- Roof of a robot vacuum's dust bin, round a filter box that lifts out.
- Datum: the bin's rim, z = 0; y rearward from its front face, x from the middle.
- Bin outline: 170 wide, front corners cut 25 at 45°, rear an arc of radius 160.4 centred at y −49.8. Walls 2.
- Filter box at the rim: 112.8 wide, y 2.1 to 63.1, with foam tape 2 thick from z −5 to 0 on its sides and rear. The tape needs 0.6 of squeeze.
- The box's lid has a 1 mm flange, 118 wide, to y 65.7, which must rest flush with the roof.
- A latch hook, 12 wide, y 97.5 to 101.2, rises through the roof; the latch's spring pushes up with 2.3 N.
- The latch runs in a shaft of the bin, 26 wide inside, from y 96.8 to the rear wall. The shaft's own walls, 1.2 thick, reach up to the rim and part it from the suction.
- The robot's shell is at z 2.4.
- 2 kPa of suction inside. Never opened after assembly. 60,000 a year.

Only 2.4 is free above the rim, so the roof is a flat ABS plate 2 thick, moulded and then welded to the bin. A lip 2 high just inside the walls places it for welding. If plate and rim met flat on flat, ultrasonic welding would have no ridge to melt first and the seam might leak. So the plate has an energy director on its underside, 0.4 high, 0.8 wide at its foot and 0.1 at its crest, along the middle of the walls round the suction. At the rear it follows the walls of the latch's shaft, since the shaft lies outside the suction. Its section of 0.18 mm² melts into a film of 0.1 to 0.15, so at least 0.25 stays free under the shell.

The box goes in from above and its nose meets the bin's front wall, so the plate is a U, open at the front. The opening leaves 1.4 round the box, which squeezes the 2 mm tape by the 0.6 it needs. Two millimetres of plate is too little to seal on, so a skirt 2 thick hangs down 6 and backs the tape's whole height. It also stiffens the U against suction, about 19 N over 9,400 mm².

A rebate 1 deep and 118.4 wide takes the lid's flange flush. At the rear a hole of 12.4 × 4.2 passes the hook, and the plate beside it stops the latch as it rises.

The part in FreeCAD (millimetres):

```python
"""Bin cover. A U round the filter box, with a skirt for its seal.

The origin lies on the floor between the robot's wheels, with y forward and z up:
the bin's rim is at z = 70.8 and its front face at y = -49.8.
"""

import math
import FreeCAD as App
import Part
from FreeCAD import Vector

WALL = 2
RIB = 1.2
DRAFT = 0.6
KISS_OFF = 3  # lean of the skirt's front ends, where steel shuts on steel
COVE = WALL / 2
RUN = 0.2
RIM_REAR_R = 153.2
BIN_FRONT = -49.8
BIN_X = 85
BIN_CORNER = 25
BIN_R = 160.4
BIN_RIM = 70.8
BIN_TOP = 72.8
FILTER_X, FILTER_Y, FILTER_Z, FILTER_T, SPONGE_T = 53, (-109.5, -65.5), 43.5, 12, 4  # the filter, and the underside of its box
TAPE_W = 5
TAPE_GAP = 1.4
SHAFT_X = 13
SHAFT_Y = -146.6
HOOK_X = 6
RIDGE_W, RIDGE_H, RIDGE_LEAN = 0.8, 0.4, 41  # energy director; the lean of its sides leaves a crest 0.1 wide


def block(x0, x1, y0, y1, z0, z1):
    return Part.makeBox(x1 - x0, y1 - y0, z1 - z0, Vector(x0, y0, z0))


def outline(*corners):
    """A polygon through (x, y), or (x, y, radius) where the corner is rounded."""
    points = [Vector(c[0], c[1], 0) for c in corners]
    starts, ends, arcs = [], [], []
    for i, corner in enumerate(corners):
        p = points[i]
        if len(corner) == 2:
            starts.append(p)
            ends.append(p)
            arcs.append(None)
            continue
        r = corner[2]
        u = (points[i - 1] - p).normalize()
        v = (points[(i + 1) % len(points)] - p).normalize()
        half = u.getAngle(v) / 2
        start, end = p + u * (r / math.tan(half)), p + v * (r / math.tan(half))
        middle = p + (u + v).normalize() * (r / math.sin(half) - r)
        starts.append(start)
        ends.append(end)
        arcs.append(Part.Arc(start, middle, end).toShape())
    edges = []
    for i, arc in enumerate(arcs):
        edges.append(Part.LineSegment(ends[i - 1], starts[i]).toShape())
        if arc is not None:
            edges.append(arc)
    return Part.Wire(edges)


def prism(wire, z0, z1, end=None):
    """The outline drawn from z0 to z1; its sides lean if it ends in another outline."""
    base = wire.translated(Vector(0, 0, z0))
    if end is None:
        return Part.Face(base).extrude(Vector(0, 0, z1 - z0))
    return Part.makeLoft([base, end.translated(Vector(0, 0, z1))], True, True)


def lean(height, draft=DRAFT):
    """How far a side leans in over its height."""
    return height * math.tan(math.radians(draft))


def bin_outline(inset=0):
    """The bin's front and sides; its rear is cut round by bin_body."""
    front, side, cut = BIN_FRONT - inset, BIN_X - inset, BIN_CORNER - inset * (2 - math.sqrt(2))
    r = 6 - inset
    return outline((side - cut, front, r), (side, front - cut, r), (side, -180), (-side, -180), (-side, front - cut, r), (cut - side, front, r))


def bin_body(inset, z0, z1, end=None):
    """The bin's shape from z0 to z1, where its inset may change to end."""
    if end is None:
        disc = Part.makeCylinder(BIN_R - inset, z1 - z0, Vector(0, 0, z0))
        return prism(bin_outline(inset), z0, z1).common(disc)
    disc = Part.makeCone(BIN_R - inset, BIN_R - end, abs(z1 - z0), Vector(0, 0, z0), Vector(0, 0, z1 - z0))
    return prism(bin_outline(inset), z0, z1, bin_outline(end)).common(disc)


def latch_shaft(grow, z0, z1):
    return block(-SHAFT_X - grow, SHAFT_X + grow, -170, SHAFT_Y + grow, z0, z1)


BOX_WALL = TAPE_GAP + WALL  # how far the filter box stands round the filter at its rim
FILTER_TOP, FLANGE_Z = FILTER_Z + SPONGE_T + FILTER_T, BIN_TOP - 1


def box_outline(grow=0):
    """Round at the rear, and square at the front, past the bin's front wall."""
    x, rear, r = FILTER_X + BOX_WALL + grow, FILTER_Y[0] - BOX_WALL - grow, 2 + BOX_WALL + grow
    return outline((-x, rear, r), (x, rear, r), (x, 0), (-x, 0))


def skirt_zone():
    """The cover's skirt ends just short of the bin's front wall."""
    inset = WALL + 0.1
    return bin_body(inset, BIN_RIM, BIN_RIM - TAPE_W - 1, inset + lean(TAPE_W + 1, KISS_OFF))


def skirt_block():
    """The skirt before it is hollowed, with its root rounded where it hangs from the cover."""
    grow = TAPE_GAP + WALL
    x, rear = FILTER_X + BOX_WALL + grow, FILTER_Y[0] - BOX_WALL - grow
    wall = prism(box_outline(grow), BIN_RIM, BIN_RIM - TAPE_W - 1, box_outline(grow - lean(TAPE_W + 1)))
    floor = block(-x - 2 * COVE, x + 2 * COVE, rear - 2 * COVE, 0, BIN_RIM, BIN_RIM + COVE)
    joined = floor.fuse(wall).removeSplitter()
    roots = []
    for e in joined.Edges:
        c = e.CenterOfMass
        if abs(c.z - BIN_RIM) < 1e-3 and e.Length > 2 * WALL and abs(c.x) < x + COVE and rear - COVE < c.y < -COVE:
            roots.append(e)
    return joined.makeFillet(COVE, roots).cut(floor)


def weld_outline(grow=0):
    """The latch's shaft, whose corners are round."""
    past = RIB / 2 - grow
    x, front, r = SHAFT_X + past, SHAFT_Y + past, RIB - grow
    return outline((-x, -170), (x, -170), (x, front, r), (-x, front, r))


def weld_zone(grow, end):
    """The room under suction, out to the middle of its walls; it leaves out the latch's shaft."""
    z0, z1 = BIN_RIM, BIN_RIM - RIDGE_H
    room = bin_body(WALL / 2 - grow, z0, z1, WALL / 2 - end)
    return room.cut(prism(weld_outline(grow), z0, z1, weld_outline(end)))


cover = bin_body(0, BIN_RIM, BIN_TOP)

# locates it for welding
low = BIN_RIM - WALL
locator = bin_body(WALL + 0.1, low, BIN_RIM).cut(latch_shaft(RIB + 0.2, low, BIN_RIM))
corners = [e for e in locator.Edges
           if e.BoundBox.ZLength > WALL / 2 and math.hypot(e.CenterOfMass.x, e.CenterOfMass.y) > BIN_R - WALL - 0.2]
locator = locator.makeFillet(WALL, corners)
locator = locator.cut(bin_body(WALL + 1.3, low, BIN_RIM))
locator = locator.cut(block(-BIN_X + 18, BIN_X - 18, -70, 0, low, BIN_RIM))

# energy director, which melts into the seam
slope = lean(RIDGE_H, RIDGE_LEAN)
ridge = weld_zone(RIDGE_W / 2, RIDGE_W / 2 - slope).cut(weld_zone(-RIDGE_W / 2, slope - RIDGE_W / 2))

skirt = skirt_block().common(skirt_zone())

cover = cover.fuse(locator).fuse(ridge).fuse(skirt).removeSplitter()
cover = cover.cut(prism(box_outline(TAPE_GAP), BIN_RIM, BIN_TOP))
cover = cover.cut(prism(box_outline(TAPE_GAP), BIN_RIM, FILTER_TOP, box_outline(TAPE_GAP - lean(BIN_RIM - FILTER_TOP))))
cover = cover.cut(prism(box_outline(TAPE_GAP + RIB + RUN), FLANGE_Z, BIN_TOP))
hook = block(-HOOK_X - RUN, HOOK_X + RUN, WALL - RIM_REAR_R - RUN / 2, SHAFT_Y - 0.5, BIN_RIM, BIN_TOP)
cover = cover.cut(hook)

result = cover.removeSplitter()
Part.show(result)
```
